Where a guide rail ends, something has to close it off and anchor the last bellows.

Datum: the rail's centre line and the plate that it stands on.
- The rail is 23 mm wide and 28 mm high. Its end face has one M6 thread, 15 mm up.
- The rail stands in a groove 23.05 mm wide and 1 mm deep, which runs on past its end.
- A bellows frame, 74 mm wide and 42 mm high, fits round the rail against this part. Its two M4 countersunk screws are 28 mm to each side and 20 mm up, and come from the rail's side.
- About 6 mm of the supporting plate is left beyond the rail.
- The bellows pulls and twists with a few newtons as it opens.
- Weld spatter; 1,200 a year.

With a single screw in the rail's end, the part could turn when the bellows tugs at one side. A tab at the bottom stops that: it is 22.5 mm wide and reaches 0.5 mm down into the groove, so it has about half a millimetre of play and never touches the groove's floor.

The rest follows the bellows frame, 74 mm wide and 42 mm high with the same cut corners, and closes the frame's opening round the rail. It stays 2 mm above the supporting plate beside the tab.

I laser-cut it from 4 mm aluminium 5052-H32. That fits in the 6 mm behind the rail, and gives the two M4 threads more than five turns, enough for a few newtons. The middle hole is 6.6 mm for the M6 screw.

CAD program (build123d, mm):

```python
"""End plate, drawn lying flat: x runs across the rail from its centre line, y up from the plate that the rail stands on, and z = 0 lies against the rail's end."""

from dataclasses import dataclass
from math import pi
from build123d import *

DOWN = (0, 0, -1)
HANGING = (Align.CENTER, Align.CENTER, Align.MAX)
BOTH = (-1, 1)
PITCH = {4: 0.7, 5: 0.8, 6: 1, 8: 1.25, 10: 1.5}  # ISO 261 coarse
CLEAR = {4: 4.5, 5: 5.5, 6: 6.6, 8: 9, 10: 11}  # ISO 273 medium
LEAD_IN = 0.5


@dataclass(frozen=True)
class Size:
    length: float
    bottom: float  # underside of the guide housing
    axis: float  # pinion axis, where the housing splits
    top: float
    module: float
    teeth: int
    shift: float
    backlash: float
    case: float  # depth of the pinion's hardened skin
    rail_w: float
    waist_w: float
    waist: tuple  # lower and upper edge of the rail's waist
    rail_screw: int
    rail_thread: float
    roof: float  # top of the roller units
    sleeve_d: float
    sleeve_fit: float  # over the bore: the eccentrics turn in it, the others are squeezed
    eccentric: float
    bearing: tuple  # bore, outside, width, inner ring's outside
    inset: float  # of the bearing from the housing's side
    shoulder_d: float
    neck_d: float
    journal_d: float
    journal_end: float
    key: tuple  # DIN 6885: width, height, length, depth in the shaft
    mount_x: float
    tie: tuple  # housing screws: x, y, length
    joint_dowel: tuple
    flange_screw: int
    flange_at: float
    flange_thread: float
    nipple: tuple
    frame: tuple  # bellows frame: width, top, corner
    bellows: tuple  # width, top, depth of a pleat

    @property
    def pitch(self):
        return pi * self.module

    @property
    def radius(self):
        return self.module * self.teeth / 2

    @property
    def pitch_line(self):
        return self.axis - self.radius - self.shift * self.module

    @property
    def rail_top(self):
        return self.pitch_line + self.module

    @property
    def tip_d(self):
        return 2 * (self.radius + (1 + self.shift) * self.module)

    @property
    def seat(self):
        """Where the bearing and its sleeve begin."""
        return BOX_W / 2 - self.inset - self.bearing[2]

    @property
    def flank(self):
        """Depth and height of a 45 degree raceway."""
        return (self.rail_w - self.waist_w) / 2


SMALL = Size(length=80, bottom=4, axis=37, top=77, module=1, teeth=20, shift=0, backlash=0.06, case=0.3,
             rail_w=23, waist_w=15, waist=(11, 16), rail_screw=6, rail_thread=13, roof=30,
             sleeve_d=40, sleeve_fit=-0.02, eccentric=0.3, bearing=(17, 35, 10, 22.8), inset=4, shoulder_d=20, neck_d=17.4,  # bearing 6003
             journal_d=16, journal_end=79, key=(5, 5, 20, 3), mount_x=26, tie=(28, 18, 50), joint_dowel=(31, 28),
             flange_screw=5, flange_at=18, flange_thread=10, nipple=(34, 27), frame=(74, 42, 10), bellows=(70, 41, 11))
BOX_W = 80
END_PLATE_T = 4
FRAME_BOTTOM, FRAME_SCREW = 2, (28, 20)
END_SCREW_Z, END_TAB = 15, (22.5, -0.5)  # the tab covers the rail's foot, and its groove keeps the plate from turning


@dataclass(frozen=True)
class Holes:
    """Like holes in one face: their mouths, the way they go in, and their sizes. A tapped hole's depth is that of its thread."""
    at: list
    into: tuple
    d: float
    depth: float
    kind: str = "plain"  # plain, tap or ream
    through: bool = False
    sink: tuple = None  # counterbore: diameter, depth
    cone: float = None  # 90 degree countersink: diameter
    fine: float = None  # pitch, if not coarse
    drilled: float = None  # depth of the core hole, if more than usual
    tight: float = 0  # reamed so much under size

    @property
    def bore(self):
        return round(self.d - self.tight, 3)

    @property
    def pitch(self):
        return self.fine or PITCH[self.d]

    @property
    def core(self):
        """The drill that goes first."""
        return {"tap": lambda: round(self.d - self.pitch + 0.01, 1), "ream": lambda: self.d - (0.2 if self.d <= 12 else 0.25), "plain": lambda: self.d}[self.kind]()

    @property
    def core_depth(self):
        if self.through or self.kind == "plain":
            return self.depth
        return self.drilled or self.depth + (3 * self.pitch if self.kind == "tap" else 1.5)

    @property
    def mouth(self):
        """Diameter of the countersink or lead-in."""
        return self.cone or (self.d + 2 * LEAD_IN if self.kind == "ream" else None)

    def threads(self):
        start = Vector(self.into) * (self.sink[1] if self.sink else 0)
        return [{"male": False, "d": self.d, "pitch": self.pitch, "from": tuple(Vector(p) + start), "to": tuple(Vector(p) + Vector(self.into) * self.depth)}
                for p in self.at if self.kind == "tap"]


def drill(*patterns):
    """Cuts the holes into the part that is being built."""
    for h in patterns:
        with Locations(*[Plane(origin=p, z_dir=-Vector(h.into)).location for p in h.at]):
            Cylinder(h.bore / 2, h.depth, align=HANGING, mode=Mode.SUBTRACT)
            if h.core_depth > h.depth:
                Cylinder(h.core / 2, h.core_depth, align=HANGING, mode=Mode.SUBTRACT)
            if h.sink:
                Cylinder(h.sink[0] / 2, h.sink[1], align=HANGING, mode=Mode.SUBTRACT)
            if h.mouth:
                Cone(h.bore / 2, h.mouth / 2, (h.mouth - h.bore) / 2, align=HANGING, mode=Mode.SUBTRACT)


def mirrored(half):
    """A closed outline from its right half, given from the bottom up."""
    return [*half, *[(-u, *rest) for u, *rest in reversed(half)]]


def outline(points, plane=Plane.XY):
    """A flat outline; a third number rounds that corner."""
    with BuildSketch() as sketch:
        Polygon(*[p[:2] for p in points], align=None)
        for p in points:
            if len(p) == 3:
                fillet(sketch.vertices().sort_by_distance((p[0], p[1], 0))[0], p[2])
    return plane * sketch.sketch


def prism(points, plane, depth, both=False, mode=Mode.ADD):
    """Extrudes an outline along its plane's normal."""
    extrude(outline(points, plane), amount=depth, dir=plane.z_dir, both=both, mode=mode)


def frame_half(s):
    width, top, corner = s.frame
    return [(width / 2 - 2, FRAME_BOTTOM), (width / 2, FRAME_BOTTOM + 2), (width / 2, top - corner), (width / 2 - corner, top)]


def frame_screws(t):
    return [(i * FRAME_SCREW[0], FRAME_SCREW[1], t) for i in BOTH]


END_PLATE_OUTLINE = mirrored([(END_TAB[0] / 2, END_TAB[1]), (END_TAB[0] / 2, FRAME_BOTTOM), *frame_half(SMALL)])
END_PLATE_HOLES = [Holes(frame_screws(END_PLATE_T), DOWN, 4, END_PLATE_T, "tap", True), Holes([(0, END_SCREW_Z, END_PLATE_T)], DOWN, CLEAR[6], END_PLATE_T, through=True)]

with BuildPart() as plate:
    prism(END_PLATE_OUTLINE, Plane.XY, END_PLATE_T)
    drill(*END_PLATE_HOLES)

result = plate.part
```
